Please design the soft pad that ends the shoulder's travel on a welding robot. A lug on the arm swings into it with up to 6.1 kN.

All radii are from the shoulder axis, and heights from the flat cheek that the pad sits on. A fixed metal key, 24 mm wide and 12 high, with its corners rounded to 3.5, runs from radius 78 to 108 and can take the whole blow. Its inner end runs into a round barrel of radius 80, which stands 8 mm above the cheek. On its centreline, at radius 122, is an M8 thread. A steel sleeve, 14 mm outside, will be bonded into your part round that screw.

The lug's striking face is radial. It covers radii 86 to 116 and comes down to 4 mm above the cheek. It must meet the pad 15.5 degrees before the key's centreline. The arm itself sweeps past overhead, so stay below 15 mm. The pad sees dust and some spatter. We use 400 a year and have no mould for it.

With no mould, 400 pads a year are milled from polyurethane plate, 13 mm thick. That stands 1 mm above the key and 2 mm under the height limit.

The pad is a fork. Its two legs straddle the 24 mm key, so the rubber is squeezed between lug and metal, and the screw only keeps it in place. Each leg is 11 mm thick at its inner end and about 18 at its widest.

The outer flanks lie on radii 15.5° from the centreline, so the lug's radial face lands flat. Between the rounded corners the contact is about 25 mm long and 9 high: 6,100 / 225 = 27 MPa. That is high for regular use, but acceptable for a stop that is seldom hit.

A 14 mm hole takes the bonded sleeve, which carries the screw's clamping force. The shape is symmetrical, so a worn pad can be turned over to show its other flank.

The part in build123d (millimetres):

```python
"""Shoulder buffer. The origin lies on the cheek, on the screw's axis, 122 from the shoulder axis; x points outward and z away from the cheek."""

from math import radians, sin, tan
from typing import NamedTuple
from build123d import *

WAYS = {"+X": (1, 0, 0), "-X": (-1, 0, 0), "+Y": (0, 1, 0), "-Y": (0, -1, 0), "+Z": (0, 0, 1), "-Z": (0, 0, -1)}
PLAN = Plane.XY
SIDE = Plane.XZ
CUT = Mode.SUBTRACT


class Holes(NamedTuple):
    """Holes of one size. Each seat lies on the face, with its z pointing out of the metal."""
    seats: list
    d: float
    depth: float
    kind: str = "drill"  # drill, tap or ream
    blind: bool = False
    sink: float = 0  # countersink diameter
    fine: float = 0  # pitch of a fine thread

    @property
    def pitch(self):
        return self.fine or PITCH.get(self.d)


def on(way, level, points=((0, 0),)):
    """Seats on the face that looks along way; the points give the two other coordinates."""
    k = "XYZ".index(way[1])
    return [Plane((*p[:k], level, *p[k:]), x_dir=(0, 1, 0) if k == 0 else (1, 0, 0), z_dir=WAYS[way]) for p in points]


def box(u0, u1, v0, v1, r=0):
    return [(u0, v0, r), (u1, v0, r), (u1, v1, r), (u0, v1, r)]


def mirrored(half):
    """An outline from its half at v > 0."""
    return [*half, *[(c[0], -c[1], *c[2:]) for c in reversed(half) if c[1]]]


PITCH = {3: 0.5, 4: 0.7, 5: 0.8, 6: 1, 8: 1.25, 10: 1.5, 16: 2}
TAP_DRILL = {3: 2.5, 4: 3.3, 5: 4.2, 6: 5, 8: 6.8, 10: 8.5, 16: 14}
RUN_OUT = 2  # pitches of drilled hole under a blind thread
POINT = 0.182  # length of a 140 degree drill point, in diameters
BUFFER_T = 13
BUFFER_KEY = box(-44, -14, -12, 12, 3.5)
SHOULDER_BUFFER = mirrored([(19, 0, 14), (8, 22, 10), (-12, 30.5, 4), (-39, 23, 2), (-39, BUFFER_KEY[2][1], 1), BUFFER_KEY[2]])
BUFFER_SLEEVE_D = 14


def outline(corners):
    """A face through corners (u, v) or (u, v, radius). It runs to the left, whichever way they are listed."""
    if sum(a[0] * b[1] - a[1] * b[0] for a, b in zip(corners, [*corners[1:], corners[0]])) < 0:
        corners = corners[::-1]
    points, runs = [Vector(c[0], c[1]) for c in corners], []
    for k, (p, corner) in enumerate(zip(points, corners)):
        r = corner[2] if len(corner) > 2 else 0
        back, ahead = (points[k - 1] - p).normalized(), (points[(k + 1) % len(points)] - p).normalized()
        half = radians(back.get_angle(ahead)) / 2
        runs.append((p + back * r / tan(half), p + (back + ahead).normalized() * r * (1 / sin(half) - 1), p + ahead * r / tan(half)) if r else (p,))
    edges = []
    for run, following in zip(runs, runs[1:] + runs[:1]):
        edges += [Edge.make_three_point_arc(*run)] if len(run) == 3 else []
        edges += [Edge.make_line(run[-1], following[0])] if (run[-1] - following[0]).length > 1e-6 else []
    return Face(Wire(edges))


def prism(plane, shape, start, end, taper=0, mode=Mode.ADD):
    """Extrudes an outline from start to end along the plane's z; with taper it narrows toward end."""
    face = outline(shape) if isinstance(shape, list) else shape.face()
    if not taper:
        return extrude(plane.offset(start) * face, amount=end - start, dir=plane.z_dir, mode=mode)
    solid = Solid.extrude_taper(face if face.normal_at().Z > 0 else -face, (0, 0, abs(end - start)), taper)
    return add(plane.offset(start) * (solid if end > start else solid.mirror(PLAN)), mode=mode)


def pilot_drill(row):
    """Diameter and full-diameter depth of the drill that goes first."""
    if row.kind == "tap":
        return row.d - row.fine if row.fine else TAP_DRILL[row.d], row.depth + row.blind * RUN_OUT * row.pitch
    return (round(row.d - (0.2 if row.d < 13 else 0.5), 1), row.depth + row.blind) if row.kind == "ream" else (row.d, row.depth)


def drill(*rows):
    for row in rows:
        d, depth = pilot_drill(row)
        r, sink = row.d / 2, row.sink / 2
        mouth = [(0, 0), (sink, 0), (r, r - sink)] if sink else [(0, 0), (r, 0)]
        foot = [(d / 2, -row.depth), (d / 2, -depth), (0, -depth - POINT * d)] if row.blind else [(0, -row.depth)]
        tool = Solid.revolve(SIDE * outline(list(dict.fromkeys([*mouth, (r, -row.depth), *foot]))), 360, Axis.Z)
        add([tool.moved(seat.location) for seat in row.seats], mode=CUT)


BUFFER_HOLE = Holes(on("+Z", BUFFER_T), BUFFER_SLEEVE_D, BUFFER_T)

with BuildPart() as p:
    prism(PLAN, SHOULDER_BUFFER, 0, BUFFER_T)
    drill(BUFFER_HOLE)

result = p.part
```
